A hub closes each end of the robot's brush roller and joins it to a stub shaft.

Measure from the end of the roller's tube. The tube is Ø60 over twelve slots, from which the brush strips could slide out endwise. Inside are four M4 screw ports on a 33 mm circle; their inner edges, each slit 1.7 wide, leave a round space of Ø25.65. The stub has a Ø16.03 end, 26 long, to be pressed in up to its collar, and is cross-drilled Ø4 at 17 from that collar. The fixed bearing housing begins 10 outside the datum. A V-ring seal, 6 wide when fitted and 27 across its back, runs between hub and housing.

The roller turns at 460 rpm with up to 7 N m. A knock at one end brings 383 N, with the bearing's middle 17.5 outside the datum. Bristles are changed on site. Constantly wet. 800 a year.

The hub is a disc with a spigot, turned from 6061-T6 and anodised. Spigot, disc and bore are cut in one chucking, so the stub runs true to the spigot.

The spigot is Ø25.4 and centres on the edges of the screw ports with 0.25 mm of play. It can shift farthest toward the gap between two ports, which keeps the stub within about 0.17 mm of the tube's axis. It is 22 mm long. With the 4 mm disc that makes 26 mm of bore, the full length of the stub's press seat. The disc's thickness is what remains of the 10 mm gap once the V-ring has its 6 mm. At Ø72 it covers the slots and keeps the strips from sliding out; unscrewing the hub frees them.

Four countersunk M4 screws hold it. Their heads lie flush, since the V-ring's back reaches over them. At 7 N m each screw carries about 106 N. A cross hole takes a 4 mm spring pin through hub and stub, with about 440 N on each shear face, so torque does not depend on the press fit.

The part in build123d (millimetres):

```python
"""Roller hub."""

import math
from build123d import *

CLEAR = {3: 3.4, 4: 4.5, 5: 5.5, 6: 6.6, 8: 9, 10: 11}
SINK = {4: 9, 5: 11.2}  # ISO 10642 heads
PORT_PCD = 33
DISC_D = 72
DISC_T = 4
SPIGOT_D = 25.4
SPIGOT_L = 22
STUB_D = 16
STUB_PIN = 17
X, Y, Z = Vector(1, 0, 0), Vector(0, 1, 0), Vector(0, 0, 1)
DOWN = (Align.CENTER, Align.CENTER, Align.MAX)


def at(origin, z=Z, x=None):
    """A place whose z axis points along z."""
    return Location(Plane(origin, x_dir=x or (Y if abs(z.X) > 0.99 else (X - z * z.X).normalized()), z_dir=z))


def up(height, turn=0):
    return Location((0, 0, height), (0, 0, turn))


def ring_of(place, pcd, count, start=45):
    return [place * Rot(0, 0, start + 360 * k / count) * Pos(pcd / 2, 0, 0) for k in range(count)]


def outline(points):
    """A face through corners (x, y); a third value is the corner's radius, or its chamfer if negative."""
    corners = []
    for before, here, after in zip(points[-1:] + points[:-1], points, points[1:] + points[:1]):
        p, size = Vector(here[:2]), here[2] if len(here) > 2 else 0
        a, b = (Vector(before[:2]) - p).normalized(), (Vector(after[:2]) - p).normalized()
        half = math.radians(a.get_angle(b)) / 2
        back = size / math.tan(half) if size > 0 else -size
        crown = p + (a + b).normalized() * (size / math.sin(half) - size) if size > 0 else None
        corners.append((p + a * back, crown, p + b * back))
    return joined(corners)


def joined(corners):
    edges = []
    for (start, crown, end), following in zip(corners, corners[1:] + corners[:1]):
        if (end - start).length > 1e-6:
            edges.append(Edge.make_line(start, end) if crown is None else Edge.make_three_point_arc(start, crown, end))
        if (following[0] - end).length > 1e-6:
            edges.append(Edge.make_line(end, following[0]))
    face = Face(Wire(edges))
    return face if face.normal_at().Z > 0 else -face


def turned(points, mode=Mode.ADD):
    """Revolves corners (diameter, z) about the z axis."""
    revolve(Plane.XZ * outline([(p[0] / 2, *p[1:]) for p in points]), Axis.Z, mode=mode)


def holes(d, places, depth):
    """Holes from each place, against its z axis."""
    with Locations(*places):
        Cylinder(d / 2, depth, align=DOWN, mode=Mode.SUBTRACT)


def sunk(d, places, depth):
    holes(CLEAR[d], places, depth)
    with Locations(*places):
        Cone(0, SINK[d] / 2, SINK[d] / 2, align=DOWN, mode=Mode.SUBTRACT)


with BuildPart() as hub:
    turned([(STUB_D, -SPIGOT_L), (SPIGOT_D, -SPIGOT_L, -1), (SPIGOT_D, 0), (DISC_D, 0, -0.5), (DISC_D, DISC_T, -0.5), (STUB_D, DISC_T, -0.6)])
    sunk(4, ring_of(up(DISC_T), PORT_PCD, 4), DISC_T)
    holes(4, [at((SPIGOT_D / 2, 0, DISC_T - STUB_PIN), X)], SPIGOT_D)

result = hub.part
```
